In a valve's air drive, a steel rack runs over a pinion, whose teeth push it away as they turn. A guide has to hold the rack down to the pinion and steer it sideways.

All sizes are from the axis and the floor of the guide's seat, a blind bore in the aluminium housing.

- Seat: 25 mm bore, 52 mm deep, parallel to the pinion's axis; a flat cover closes its mouth.
- Rack: 20 mm wide and 19.8 mm high, crossing the bore at right angles. Its ground back is 6.95 mm below the bore's axis, its middle 17 mm from the floor, its teeth underneath.
- Movement: 40 mm there and back.
- Load: 2.18 kN at the teeth, at 20°, lifts the rack with 2.18 × tan 20° = 0.79 kN.
- The guide must follow the rack's line without adjustment, and come out of the blind bore for replacement.
- 20 to 60 °C, 300 a year.

A steel rack sliding under 0.79 kN calls for a soft, slippery guide, so this is acetal, milled from round bar.

It is a 24.88 mm plug with a channel across it. The plug is a slip fit and can turn in its bore, so the rack itself brings the channel into line. The channel's flat lies 0.05 mm above the rack's back and bears on about 20.7 × 20 mm, which gives 794 / 414 = 1.9 MPa. Its sides reach 5.5 mm down the rack with 0.1 mm of play on each, and stay above the teeth.

The plug is 51.8 mm long, 0.2 mm short of the seat. From 20 to 60 °C it grows 51.8 × 0.000087 × 40 = 0.18 mm more than the aluminium, so it doesn't jam against the cover.

Across, it grows 24.88 × 0.000087 × 40 = 0.09 mm more than its bore. With only 0.06 mm of play it would bind above about 48 °C and could no longer turn to follow the rack, so it has 0.12 mm, which leaves 0.03 mm at 60 °C.

An M6 thread in the front end takes a screw by which the fitter turns the plug or pulls it out. The inner end has a 1 mm chamfer.

CAD program (FreeCAD, mm):

```python
"""Rack slide. Its channel guides the rack's back and sides. A slip fit, so that the rack lines it up; the cover shuts it in.

Z runs along the seat's axis from its floor to the cover; the rack lies toward -Y.
"""

import FreeCAD as App
import Part
from FreeCAD import Vector

HOUSING_T = 70
AXIS_AT = HOUSING_T / 2
MODULE = 1.5
TEETH = 17
PITCH_R = MODULE * TEETH / 2
RACK_W = 20
RACK_H = 19.8
RACK_UP = PITCH_R - MODULE + RACK_H / 2
SLIDE_D, SLIDE_UP, SLIDE_AT = 25, 38, 18
SLIDE_FLAT, SLIDE_L = SLIDE_UP - RACK_UP - RACK_H / 2 - 0.05, HOUSING_T - SLIDE_AT - 0.2
CHANNEL_W, CHANNEL_AT = RACK_W + 0.2, AXIS_AT - SLIDE_AT
SLIDE_TAP = (6, 12, 16)
RUN = 0.12  # play in the bore at 20 C; 0.03 is left at 60 C
CORE = {2: 1.6, 3: 2.5, 4: 3.3, 5: 4.2, 6: 5, 8: 6.8, 16: 14.5}  # tap drills


def disc(d, z0, z1):
    """A round boss or bore between two levels."""
    return Part.makeCylinder(d / 2, z1 - z0, Vector(0, 0, z0))


def tapped(size, thread, drilled, top):
    """A blind tapped hole down from the top level."""
    return disc(CORE[size], top - drilled, top).fuse(disc(size, top - thread, top))


def rim(part, *levels):
    """The round edges at the given levels."""
    return [e for e in part.Edges
            if isinstance(e.Curve, Part.Circle) and any(abs(e.CenterOfMass.z - z) < 1e-3 for z in levels)]


slide = disc(SLIDE_D - RUN, 0, SLIDE_L)
slide = slide.makeChamfer(1, rim(slide, 0))
channel = Part.makeBox(SLIDE_D, SLIDE_D, CHANNEL_W,
                       Vector(-SLIDE_D / 2, -SLIDE_FLAT - SLIDE_D, CHANNEL_AT - CHANNEL_W / 2))
slide = slide.cut(channel)
slide = slide.cut(tapped(*SLIDE_TAP, SLIDE_L))  # for a screw that turns and pulls it

result = slide.removeSplitter()
Part.show(result)
```
